- Job: upper flange of a quadcopter frame's four arms, and deck for its payload. 300 a year.
- Datum: frame centre, nose toward -y, mm. Arms run at 38.5° to the x axis.
- Webs below, 2 thick: tabs 4.2 long and 1.3 high at 34, 46 and 81 along each arm; M3 screws from above at 40 and 87.
- Motors, 29 across, rise through at (±85, ±67.6). A side knock that gets past the propellers must meet this plate before the motors.
- M2 posts below: (±78.7, ±84.5), (±100, ±57.7). M3 posts: (±10.2, -57.8), under a camera mount, (±12, 53.4).
- Payload: M3 threads on a 30.5 square at the centre, from knurled press nuts for a 4.2 hole.
- A module pocket's cable tie, 2.5 wide, passes through at (±7, 32.5); antenna holders are tied to side rails 4.5 wide, outer edge at x ±36.
- Load: 61 N along each arm at its inner screw.
- Propellers turn 2.5 mm above the deck.

An arm's force of 61 N is small for a flange, so thin sheet is enough: phenolic laminate 1.5 thick and 10 wide. At the inner screw, hole and countersink leave 8.2 mm², which sees 7.5 MPa. Bending in the rings comes on top and is to be tested.

Each motor gets a ring 30.6 inside and 38 outside. It clears the motor by 0.8 and stands 4.5 beyond it, so a wall touches the ring before the motor. The tips of the 5-inch propellers reach 44.5 further out than the ring, and it does not guard them. Lugs of 3 mm radius take the posts.

With propellers so close above, the screws are countersunk, except at the nose posts, where the heads sit on the camera mount. An M3 cone is 1.3 deep, which leaves a land of 0.2; the heads stand 0.2 proud to keep it.

Triangular and side windows take out material between arms, rails and the middle strip. The plate is routed upper face up, then turned over for the lead-ins of the tab slots and press-nut holes.

The model, in CadQuery:

```python
"""Top plate."""

import math
import cadquery as cq

TOP_T = 1.5
M2_CLEAR, M2_SINK = 2.2, 4
M3_CLEAR, M3_SINK = 3.4, 6
RELIEF_R = 0.6  # lets a square corner into a routed one
LEAD_IN, SLOT_LEAD_IN = 0.4, 0.3  # twice the first rounds the slot mouths' corners; the second is the lead-in on the lower face
ARM_ANGLE = 38.5  # from the cross axis
ARM_W = 10
WIDTH = 208  # over the rings
RING_ID, RING_OD = 30.6, 38  # clears a motor of 29
MOTOR_AT = (WIDTH - RING_OD) / 2 / math.cos(math.radians(ARM_ANGLE))
STATIONS = (40, 87)  # the screws that clamp a web
RING_BLEND_R = 26
POST_CIRCLE_R, POST_ANGLE = 18, 72  # two posts a ring, either side of the arm's line
LUG_R, LUG_BLEND_R = 3, 4
NOSE_POST, NOSE_R, NOSE_SLANT = (10.2, -57.8), 3.8, 31
NOTCH_SLANT, NOTCH_R = 33, 10
TAIL_POST, TAIL_R, TAIL_SLANT = (12, 53.4), 3.6, 30.5
NOSE_STRUT_W, TAIL_STRUT_W = 4.2, 3
CROTCH_R, WAIST_R = 9, 12
RAIL_IN, RAIL_OUT = 31.5, 36  # the side rails between front and rear arms
SIDE_WINDOW_X, SIDE_WINDOW_R = 22, (4, 2.5)
SPINE_X, WINDOW_R = 15.5, 1.5  # inner edge and corners of the triangular windows
PAYLOAD_PITCH = 30.5  # payload square, M3 press nuts
PRESS_NUT_HOLE = 4.2  # KF2-M3 broaching nut, whose knurl of 4.7 cuts into the laminate
TIE_SLOT = (3.5, 2)
WEB_T = 2
WEB_AT = sum(STATIONS) / 2
TAB_L, TAB_OFF = 4.2, 6  # tabs stand beside the screws
TABS = (STATIONS[0] - TAB_OFF, STATIONS[0] + TAB_OFF, STATIONS[1] - TAB_OFF)
TAB_PLAY = 0.25
POCKET_TIE_Y, POCKET_TIE_X = 32.5, 6


def polar(r, angle):
    return r * math.cos(math.radians(angle)), r * math.sin(math.radians(angle))


def edge(facing, through=(0, 0), out=0):
    """A straight edge that faces that way, so far out from a point."""
    nx, ny = polar(1, facing)
    return nx, ny, nx * through[0] + ny * through[1] + out


def corner(a, b, radius=0):
    """Where two edges meet, with the corner's radius."""
    cross = a[0] * b[1] - a[1] * b[0]
    return (a[2] * b[1] - a[1] * b[2]) / cross, (a[0] * b[2] - a[2] * b[0]) / cross, radius


def mirrored(corners):
    return [(-x, *rest) for x, *rest in reversed(corners) if abs(x) > 1e-6]


def rounded(corners):
    """A plate whose outline runs through corners (x, y, radius)."""
    points = [cq.Vector(x, y, 0) for x, y, _ in corners]
    bends = []
    for i, (_, _, radius) in enumerate(corners):
        back = (points[i - 1] - points[i]).normalized()
        ahead = (points[(i + 1) % len(points)] - points[i]).normalized()
        length = radius / math.tan(back.getAngle(ahead) / 2)
        bends.append((points[i] + back * length, points[i] + ahead * length, radius))
    start = bends[0][1]
    outline = cq.Workplane("XY").moveTo(start.x, start.y)
    for enter, leave, radius in bends[1:] + bends[:1]:
        outline = outline.lineTo(enter.x, enter.y)
        if radius:
            outline = outline.tangentArcPoint(leave, relative=False)
    return outline.close().extrude(TOP_T)


def square(pitch, y=0):
    return [(i * pitch / 2, y + j * pitch / 2) for i in (-1, 1) for j in (-1, 1)]


def pair(place):
    return [(-place[0], place[1]), place]


ARMS = [(ARM_ANGLE, 1), (180 - ARM_ANGLE, -1), (180 + ARM_ANGLE, 1), (-ARM_ANGLE, -1)]


def round_motors(r, angle):
    """The same place at each of the four motors, mirrored from arm to arm."""
    return [tuple(a + b for a, b in zip(polar(MOTOR_AT, way), polar(r, way + hand * angle))) for way, hand in ARMS]


MOTORS = round_motors(0, 0)
FOOT_POSTS, SIDE_POSTS = round_motors(POST_CIRCLE_R, POST_ANGLE), round_motors(POST_CIRCLE_R, -POST_ANGLE)
NOSE_POSTS, TAIL_POSTS = pair(NOSE_POST), pair(TAIL_POST)
WEB_SCREWS = [polar(at, way) for way, _ in ARMS for at in STATIONS]
TAB_SLOT = (TAB_L + TAB_PLAY, WEB_T + TAB_PLAY)
TAB_RELIEFS = [(i * (TAB_SLOT[0] / 2 - RELIEF_R * 2 / 3), j * (TAB_SLOT[1] / 2 - RELIEF_R * 2 / 3)) for i in (-1, 1) for j in (-1, 1)]
PRESS_NUTS = square(PAYLOAD_PITCH)
POCKET_TIE_SLOTS = pair((POCKET_TIE_X + TIE_SLOT[1] / 2, POCKET_TIE_Y))
CENTRE_LINE = edge(0)
REAR_ARM_BACK, REAR_ARM_SIDE = (edge(ARM_ANGLE + turn, out=ARM_W / 2) for turn in (90, -90))
FRONT_ARM_SIDE, FRONT_ARM_FRONT = (edge(-ARM_ANGLE + turn, out=ARM_W / 2) for turn in (90, -90))
NOSE_STRUT_IN = edge(-NOSE_SLANT, NOSE_POST, NOSE_R - NOSE_STRUT_W)
TAIL_STRUT_IN = edge(TAIL_SLANT, TAIL_POST, TAIL_R - TAIL_STRUT_W)


def body():
    """The X between nose and tail, with the arms as far as the webs' middles."""
    nose, notch = edge(-NOSE_SLANT, NOSE_POST, NOSE_R), edge(-90 - NOTCH_SLANT, NOSE_POST, NOSE_R)
    tail, back = edge(TAIL_SLANT, TAIL_POST, TAIL_R), edge(90, TAIL_POST, TAIL_R)
    rail, front_end, rear_end = edge(0, out=RAIL_OUT), edge(-ARM_ANGLE, out=WEB_AT), edge(ARM_ANGLE, out=WEB_AT)
    half = [
        corner(CENTRE_LINE, notch, NOTCH_R), corner(notch, nose, NOSE_R), corner(nose, FRONT_ARM_FRONT, CROTCH_R),
        corner(FRONT_ARM_FRONT, front_end), corner(front_end, FRONT_ARM_SIDE), corner(FRONT_ARM_SIDE, rail, WAIST_R),
        corner(rail, REAR_ARM_SIDE, WAIST_R), corner(REAR_ARM_SIDE, rear_end), corner(rear_end, REAR_ARM_BACK),
        corner(REAR_ARM_BACK, tail, CROTCH_R), corner(tail, back, TAIL_R)]
    return rounded(half + mirrored(half))


def ring_end():
    """An arm of the top plate, along x, about its motor."""
    ring_r, root = RING_OD / 2, -(MOTOR_AT - WEB_AT + 1)
    blend_angle = math.degrees(math.asin((ARM_W / 2 + RING_BLEND_R) / (ring_r + RING_BLEND_R)))
    blend_x = polar(ring_r + RING_BLEND_R, 180 - blend_angle)[0]

    # the lug's blends are centred this far out, and this angle either side of the post
    out, lug_reach = ring_r + LUG_BLEND_R, LUG_R + LUG_BLEND_R
    spread = math.degrees(math.acos((POST_CIRCLE_R**2 + out**2 - lug_reach**2) / (2 * POST_CIRCLE_R * out)))
    post = polar(POST_CIRCLE_R, POST_ANGLE)
    on_lug = [
        tuple(p + (c - p) * LUG_R / lug_reach for p, c in zip(post, polar(out, POST_ANGLE + turn)))
        for turn in (spread, -spread)]

    # where each arc runs into the next, from the arm to the far side of the lug
    half = [
        (blend_x, ARM_W / 2), polar(ring_r, 180 - blend_angle),
        polar(ring_r, POST_ANGLE + spread), *on_lug, polar(ring_r, POST_ANGLE - spread)]
    end = cq.Workplane("XY").moveTo(root, -ARM_W / 2).lineTo(root, ARM_W / 2).lineTo(*half[0])
    for point in half[1:] + [(x, -y) for x, y in reversed(half)]:
        end = end.tangentArcPoint(point, relative=False)
    return end.close().extrude(TOP_T)


def top_windows():
    """Side window, nose triangle and tail triangle, on both sides."""
    inner, outer, spine = (edge(0, out=x) for x in (SIDE_WINDOW_X, RAIL_IN, SPINE_X))
    side = [corner(inner, FRONT_ARM_SIDE, SIDE_WINDOW_R[0]), corner(FRONT_ARM_SIDE, outer, SIDE_WINDOW_R[1]),
            corner(outer, REAR_ARM_SIDE, SIDE_WINDOW_R[1]), corner(REAR_ARM_SIDE, inner, SIDE_WINDOW_R[0])]
    nose = [corner(spine, NOSE_STRUT_IN, WINDOW_R), corner(NOSE_STRUT_IN, FRONT_ARM_FRONT, WINDOW_R), corner(FRONT_ARM_FRONT, spine, WINDOW_R)]
    tail = [corner(spine, REAR_ARM_BACK, WINDOW_R), corner(REAR_ARM_BACK, TAIL_STRUT_IN, WINDOW_R), corner(TAIL_STRUT_IN, spine, WINDOW_R)]
    return [rounded(outline) for corners in (side, nose, tail) for outline in (corners, mirrored(corners))]


def place(at, way):
    """A place turned to an arm's direction."""
    x, y = at
    return cq.Location(cq.Vector(x, y, 0), cq.Vector(0, 0, 1), way)


TAB_PLACES = [place(polar(at, way), way) for way, _ in ARMS for at in TABS]


def tab_slot():
    slot = cq.Workplane("XY").rect(*TAB_SLOT).extrude(TOP_T)
    return slot.union(cq.Workplane("XY").pushPoints(TAB_RELIEFS).circle(RELIEF_R).extrude(TOP_T))


def slot_mouth():
    """The lead-in of a tab slot, from its wide end."""
    mouth = cq.Sketch().rect(*[size + 2 * SLOT_LEAD_IN for size in TAB_SLOT]).vertices().fillet(2 * LEAD_IN).reset()
    return cq.Workplane("XY").placeSketch(mouth).extrude(SLOT_LEAD_IN, taper=45)


def tie_slots(places):
    return cq.Workplane("XY").pushPoints(places).rect(TIE_SLOT[1], TIE_SLOT[0]).extrude(TOP_T).edges("|Z").fillet(RELIEF_R)


plate = body()
arm_end = ring_end().val()
for motor, (way, _) in zip(MOTORS, ARMS):
    plate = plate.union(cq.Workplane(obj=arm_end.moved(place(motor, way))))

for window in top_windows():
    plate = plate.cut(window)
plate = plate.cut(cq.Workplane("XY").pushPoints(MOTORS).circle(RING_ID / 2).extrude(TOP_T))
plate = plate.cut(tie_slots(POCKET_TIE_SLOTS))

for tool in (tab_slot().val(), slot_mouth().val()):
    for tab_place in TAB_PLACES:
        plate = plate.cut(cq.Workplane(obj=tool.moved(tab_place)))

top = cq.Workplane("XY", origin=(0, 0, TOP_T))
plate = plate.copyWorkplane(top).pushPoints(WEB_SCREWS + TAIL_POSTS).cskHole(M3_CLEAR, M3_SINK, 90)
plate = plate.copyWorkplane(top).pushPoints(FOOT_POSTS + SIDE_POSTS).cskHole(M2_CLEAR, M2_SINK, 90)
plate = plate.copyWorkplane(top).pushPoints(NOSE_POSTS).hole(M3_CLEAR)

underside = cq.Workplane(cq.Plane(origin=(0, 0, 0), xDir=(-1, 0, 0), normal=(0, 0, -1)))
plate = plate.copyWorkplane(underside).pushPoints(PRESS_NUTS).cskHole(PRESS_NUT_HOLE, PRESS_NUT_HOLE + 2 * SLOT_LEAD_IN, 90)

result = plate
```
